A small four-rotor drone clamps its four arms between two flat decks, one above and one below. This part is used for both, six a year. Datum: plate centre, X along the body.

- Arms: four M3 bolts each, on a 9.5 x 12 mm rectangle centred at (±47.7, ±20.2). The 9.5 mm side follows the arm, which points outward, 18° off Y toward the plate's ends.
- Each arm brings 4.4 N of lift at (±74, ±101).
- Standoffs: M3 at (±78, ±15) and (±29, ±16). Circuit boards: M3 on a 30.5 mm square.
- Standoff and board screws have their heads in the 3.2 mm gap between the decks. A 2 mm hex key must reach them from below.
- Eight 2.2 mm leads drop through at x = ±2.6, out to y = ±7.6.
- Cable ties 2.5 mm wide span 9 mm across the centre line at x = ±72.5, and others hold pairs of supply sockets at x = ±21.

Six a year rules out tooling, so I drill and rout the plate from 1.6 mm woven glass-epoxy, which also insulates the leads. One pattern serves both decks. The bottom deck's 3.2 mm holes then line up with the hidden screw heads and pass the hex key.

The outline is 180 mm long and swells to 65 mm over the arm bolts, which leaves at least 3 mm of laminate outside their holes. A 16 x 26 mm middle window passes the eight leads with room to bend. Further windows save weight. Slots 3 mm wide take the ties at the ends, and 2.2 mm slots take those round the sockets.

The weakest line runs crosswise through the centre, where the middle window and two slots leave 18.6 mm of material. Two arms give 2 x 4.4 N x 74 mm = 651 N mm there. Shared by two plates, that is 41 MPa, which is low for this laminate. The windows' corners have a 1.5 mm radius for the router.

CAD program (CadQuery, mm):

```python
"""Lower plate."""

import math
import cadquery as cq

QUARTERS = [(-1, -1), (-1, 1), (1, 1), (1, -1)]
MOTOR_X, MOTOR_Y = 74, 101
M3_CLEAR = 3.2
PLATE_T = 1.6
PLATE_CORNER_R, WINDOW_R = 4, 1.5
POSTS = [(78, 15), (29, 16)]
STACK_PITCH = 30.5  # the usual square of flight controllers
LOWER_OUTLINE = [(90, 0), (85.5, 22.5), (65, 24), (41, 33), (27.5, 24.5)]
LOWER_MIDDLE_WINDOW = (16, 26)
LOWER_WINDOWS = [(28, 16, 10), (45, 7.5, 15), (61.5, 13, 10)]  # x, length, width
LOWER_END_WINDOW = [(77.5, -9.5), (82, -9), (84.5, 0), (82, 9), (77.5, 9.5)]
SLOT_W, STRAP_SLOT_W = 2.2, 3
LOWER_SLOTS = [(0, 19, 14), (27.5, 10, 18), (61.5, 10, 13)]  # x, y, length
TIE_SLOT_X, TIE_SLOT_Y, TIE_SLOT_L = 72.5, 8.5, 9.5  # the rear pair takes the tie of the main leads, the front pair that of the antenna
ARM_SWEEP, ARM_REACH = 18, 85
ARM_BOLT_PITCH = (9.5, 12)
ESC_H = 7
TAPE = (34, 15, 1)
TIE_T = 1
ARM_Z = TIE_T + ESC_H + TAPE[2]


def arm_place(sx, sy):
    sweep = math.radians(ARM_SWEEP)
    heading = math.degrees(math.atan2(sy * math.cos(sweep), sx * math.sin(sweep)))
    return cq.Location((sx * MOTOR_X, sy * MOTOR_Y, ARM_Z), (0, 0, 1), heading)


def grid(x_pitch, y_pitch, columns=2, rows=2):
    return [((i - (columns - 1) / 2) * x_pitch, (j - (rows - 1) / 2) * y_pitch) for i in range(columns) for j in range(rows)]


def plan(place, points):
    """Where points of a placed piece lie, seen from above."""
    return [(place * cq.Location((x, y, 0))).toTuple()[0][:2] for x, y in points]


ARMS = [arm_place(sx, sy) for sx, sy in QUARTERS]
ARM_HOLES = [(x - ARM_REACH, y) for x, y in grid(*ARM_BOLT_PITCH)]
BOLT_HOLES = [hole for arm in ARMS for hole in plan(arm, ARM_HOLES)]
POST_HOLES = [(sx * x, sy * y) for x, y in POSTS for sx, sy in QUARTERS]
STACK_HOLES = grid(STACK_PITCH, STACK_PITCH)


def rounded_outline(points, radius):
    return cq.Workplane("XY").polyline(points).close().extrude(PLATE_T).edges("|Z").fillet(radius)


def mirrored_quarter(quarter):
    """A plate's corners all round, from those of one quarter, which start on the X axis."""
    upper = quarter + [(-x, y) for x, y in reversed(quarter)]
    return upper + [(x, -y) for x, y in reversed(upper[1:-1])]


plate = rounded_outline(mirrored_quarter(LOWER_OUTLINE), PLATE_CORNER_R)

plate = plate.cut(cq.Workplane("XY").rect(*LOWER_MIDDLE_WINDOW).extrude(PLATE_T).edges("|Z").fillet(WINDOW_R))
for x, length, width in LOWER_WINDOWS:
    window = cq.Workplane("XY").center(x, 0).rect(length, width).extrude(PLATE_T).edges("|Z").fillet(WINDOW_R)
    plate = plate.cut(window).cut(window.mirror("YZ"))
end_window = rounded_outline(LOWER_END_WINDOW, WINDOW_R)
plate = plate.cut(end_window).cut(end_window.rotate((0, 0, 0), (0, 0, 1), 180))

for x, y, length in LOWER_SLOTS:
    places = {(sx * x, sy * y) for sx, sy in QUARTERS}
    plate = plate.cut(cq.Workplane("XY").pushPoints(list(places)).slot2D(length, SLOT_W).extrude(PLATE_T))
plate = plate.cut(
    cq.Workplane("XY")
    .rarray(2 * TIE_SLOT_X, 2 * TIE_SLOT_Y, 2, 2)
    .slot2D(TIE_SLOT_L, STRAP_SLOT_W, 90)
    .extrude(PLATE_T)
)

plate = plate.cut(
    cq.Workplane("XY")
    .pushPoints(BOLT_HOLES + POST_HOLES + STACK_HOLES)
    .circle(M3_CLEAR / 2)
    .extrude(PLATE_T)
)

result = plate
```
